- Job: carry a battery pack and an action camera, 1 kg together, on top of a quadcopter.
- Load: up to 60 N downward in a hard climb, spread by the pack.
- Datum: craft's centre, x toward the tail. M3 screws hold the plate at (±25.3, ±16), (87.3, ±12) and (-74.3, ±14).
- The pack is held by webbing straps, 15 mm wide in front and 20 mm behind, which pass through the plate and under it.
- A camera 19 mm wide tilts between the two front fixings.
- A video antenna stands on the centre line at the tail, leaning back. At the plate's level its 10.2 mm washer reaches forward to x = 90, so the plate must be cut back there.
- Propeller discs sweep at the plate's own level. They come within 24 mm of the centre line at x = ±95.
- Mass counts; carbon-fibre laminate isn't available.
- Quantity: 3,000 a year.

A flat 2 mm plate of phenolic laminate, routed, spans all eight fixings. It is 169 mm long and under 40 mm wide, which keeps it clear of the propellers.

The strap slots lie along x, so they take little from the section that bends: three of 17.8 mm in front and two of 25 mm behind. The cross and four chevrons in the middle save about 2 g.

The cross sets the strength. It leaves 6 mm on each side, where the waist is 28 mm wide. With all 60 N spread over the 50.6 mm middle span, the moment is 60 × 50.6/8 = 380 N mm and the stress 380 / (12 × 2²/6) = 47 MPa. The laminate bears around 100.

In front the plate splits into two tongues, 20.6 mm apart, one to each fixing beside the camera. The thinnest outer edge is 1.8 mm, outside the middle screws; a hard crash will start there.

The part in FreeCAD (millimetres):

```python
"""Top plate."""

import math

import FreeCAD as App
import Part
from FreeCAD import Vector

M3_CLEAR = 3.2
TOP_T = 2
MID_POST, REAR_POST, CAGE_POST = (25.3, 16), (87.3, 12), (-74.3, 14)
CUT_R = 0.8  # least inside radius of the routed cut-outs
CHEVRON_TIPS, CHEVRON_W, CHEVRON_SWEEP, CHEVRON_REACH = (9.6, 22.2), 7.4, 6, 11.2
CROSS_W, CROSS_H, CROSS_BAR = 8.6, 8, 5.6
STRAP_SLOTS = [(-54, 9.3, 17.8, 4.4), (-54, -9.3, 17.8, 4.4), (-48.5, 0, 17.8, 4.4), (57, 10.4, 25, 4.8), (57, -10.4, 25, 4.8)]  # x, y, length, width
PILOT_X, PILOT_D = -37.5, 1.6
TAIL_NOTCH_X, TAIL_END = 79, 91.3
NOSE_END = -78
ROTORS = [("rear right", 1, 1, "CW", 50.5, 6), ("front right", -1, 1, "CCW", 10.5, 30), ("front left", -1, -1, "CW", 106, 39), ("rear left", 1, -1, "CCW", 73.5, 7)]


def pair(x, y):
    return [(x, y), (x, -y)]


def four(x, y):
    return [(sx * x, sy * y) for _, sx, sy, *_ in ROTORS]


def both_sides(half):
    return half + [(x, -y, r) for x, y, r in reversed(half) if y]


def outline(corners):
    """A flat face through corners (x, y, radius)."""
    points = [Vector(x, y, 0) for x, y, _ in corners]
    bends = []  # start, middle and end of the arc at each corner
    for i, (_, _, r) in enumerate(corners):
        p = points[i]
        back = (points[i - 1] - p).normalize()
        ahead = (points[(i + 1) % len(points)] - p).normalize()
        half_angle = back.getAngle(ahead) / 2
        reach = r / math.tan(half_angle)
        middle = p + (back + ahead).normalize() * (r / math.sin(half_angle) - r)
        bends.append((p + back * reach, middle, p + ahead * reach))
    edges = []
    for i, (start, middle, end) in enumerate(bends):
        if corners[i][2]:
            edges.append(Part.Arc(start, middle, end).toShape())
        edges.append(Part.LineSegment(end, bends[(i + 1) % len(bends)][0]).toShape())
    return Part.Face(Part.Wire(edges))


def slot(x, y, length, width):
    """A flat face with round ends, long in x."""
    r = width / 2
    a = length / 2 - r
    return Part.Face(Part.Wire([
        Part.LineSegment(Vector(x - a, y - r, 0), Vector(x + a, y - r, 0)).toShape(),
        Part.Arc(Vector(x + a, y - r, 0), Vector(x + a + r, y, 0), Vector(x + a, y + r, 0)).toShape(),
        Part.LineSegment(Vector(x + a, y + r, 0), Vector(x - a, y + r, 0)).toShape(),
        Part.Arc(Vector(x - a, y + r, 0), Vector(x - a - r, y, 0), Vector(x - a, y - r, 0)).toShape(),
    ]))


MID_POSTS = four(*MID_POST)
STANDOFF_PLACES = MID_POSTS + pair(*REAR_POST)

nose = [(-62.5, 0, 7), (-68, 10.3, 8), (NOSE_END, 10.3, 1.5), (NOSE_END, 17.6, 3.5), (-70, 17.6, 6), (-65, 19.2, 10), (-52, 17, 40), (-39, 19.4, 20)]
waist = [(-12.6, 19.4, 3), (-9.6, 14, 3), (9.6, 14, 3), (12.6, 19.4, 3), (44, 19.4, 30), (57, 17.2, 40), (71, 19.8, 12)]
notch = [(TAIL_NOTCH_X - 1.7, 19, 3), (TAIL_NOTCH_X - 1.7, 10, 1.6), (TAIL_NOTCH_X + 1.7, 10, 1.6), (TAIL_NOTCH_X + 1.7, 16, 1)]
tail = [(TAIL_END, 16, 3.5), (TAIL_END, 7, 1.5), (81.7, 7, 6.5)]
lean = (CROSS_W - CROSS_BAR / 2) / CROSS_H
cross = both_sides([(CROSS_BAR / 2, 0, 0), (CROSS_W, CROSS_H, CUT_R), (CROSS_W - CROSS_BAR, CROSS_H, CUT_R), (0, CROSS_BAR / 2 / lean, 0),
                    (CROSS_BAR - CROSS_W, CROSS_H, CUT_R), (-CROSS_W, CROSS_H, CUT_R), (-CROSS_BAR / 2, 0, 0)])

up = Vector(0, 0, TOP_T)
plate = outline(both_sides(nose + waist + notch + tail)).extrude(up)
cuts = [outline(cross).extrude(up)]
for tip in CHEVRON_TIPS:
    chevron = both_sides([(tip, 0, CUT_R), (tip + CHEVRON_SWEEP, CHEVRON_REACH, CUT_R), (tip + CHEVRON_SWEEP + CHEVRON_W, CHEVRON_REACH, CUT_R), (tip + CHEVRON_W, 0, 0)])
    for side in (1, -1):
        cuts.append(outline([(side * x, y, r) for x, y, r in chevron]).extrude(up))
for x, y, length, width in STRAP_SLOTS:
    cuts.append(slot(x, y, length, width).extrude(up))
for x, y in STANDOFF_PLACES + pair(*CAGE_POST):
    cuts.append(Part.makeCylinder(M3_CLEAR / 2, TOP_T, Vector(x, y, 0)))
cuts.append(Part.makeCylinder(PILOT_D / 2, TOP_T, Vector(PILOT_X, 0, 0)))

result = plate.cut(cuts)
Part.show(result)
```
